A rail that carries the rollers of a gripper jaw inside an aluminium body. Datum: mid-length, and the apex line of the jaw's 90° ridge.
- Rollers of 1.5 x 1.5 run between the ridge's two flanks and the rail. The end ones travel up to 13.3 from mid-length, 19.8 if their cage has crept, and carry 95 N, at worst 189 N.
- Pocket: 4.6 ±0.024 wide, its floor 3.5 behind the apex line. The floor is flat for 34.7, then rises at each end on a 6 mm radius.
- Any rail must slide into any pocket by hand.
- In some places three M3 screws, 11.5 apart, push on its back to take out play; the pocket's floor there lies 3.7 behind the apex line, not 3.5.
- Caged rollers are slid in from the ends.
- Fixed 2.85 screws cross at 23.05 to each side.
- 4,000 a year; clean, greased.

Contact at 189 N on a 1.5 mm roller would dent soft metal, so this is O1 flat bar: sawn, milled, hardened through, then ground on back, sides and both tracks. It is a solid rail, which spreads the load on the aluminium and bridges between the M3 screws.

The tracks lie parallel to the ridge's flanks, 1.5 mm off. A relief 1.5 wide between them gives the grinding wheel room to run out. The width is 4.57 ±0.006, so the largest rail just enters the smallest pocket. At 41.1 long it ends 2.5 short of the cross screws' axes. The back tapers by 1 mm at each end to clear the pocket's rising floor. The tracks deepen by 0.25 over the last 1.5 mm, so the rollers enter without catching. The end rollers of a crept cage, 19.8 out, stand in this run-in, which starts at 19.05, and carry nothing. With eight rollers in a row left of nine, the outermost of them take a quarter more, 236 N at worst: about 3000 MPa of contact pressure, where hardened O1 bears 4000.

The model, in CadQuery:

```python
"""Raceway. A rail along X; origin in the middle of its grooved face, its back toward +Z."""

import math
import cadquery as cq

ROOT2 = math.sqrt(2)
POCKET_W = 4.6
POCKET_L = 34.7
ROLLER_D = 1.5
RACE_L = 41.1
RACE_W, RACE_H, RACE_EDGE = POCKET_W - 0.03, 3.5, 0.3  # a solid rail, ground on its tracks, sides and back
RACE_RELIEF_W, RACE_RELIEF_DEPTH = 1.5, 1.7  # between the tracks, for the wheel
RACE_TAPER = 1  # off the back at each end, to lie in the pocket's run-out
RACE_RUN_IN, RACE_RUN_IN_L = 0.25, 1.5
RACE_V = ROLLER_D * ROOT2

end, straight = RACE_L / 2, POCKET_L / 2

sections = []
for x, deeper in ((-end, RACE_RUN_IN), (RACE_RUN_IN_L - end, 0), (end - RACE_RUN_IN_L, 0), (end, RACE_RUN_IN)):
    mouth, relief = RACE_V + deeper, RACE_RELIEF_W / 2
    points = [(mouth + 1, -1), (relief, mouth - relief), (-relief, mouth - relief), (-mouth - 1, -1)]
    sections.append(cq.Wire.makePolygon([cq.Vector(x, y, z) for y, z in points], close=True))
groove = cq.Workplane(obj=cq.Solid.makeLoft(sections, True))

taper = (
    cq.Workplane("XZ")
    .polyline([(straight, RACE_H), (end, RACE_H - RACE_TAPER), (end, RACE_H)])
    .close()
    .extrude(RACE_W, both=True)
)

raceway = (
    cq.Workplane("XY")
    .box(RACE_L, RACE_W, RACE_H, centered=(True, True, False))
    .faces(">Z")
    .edges("|X")
    .chamfer(RACE_EDGE)
    .cut(cq.Workplane("XY").box(RACE_L, RACE_RELIEF_W, RACE_RELIEF_DEPTH, centered=(True, True, False)))
    .cut(groove)
    .cut(taper)
    .cut(taper.mirror("YZ"))
)

result = raceway
```
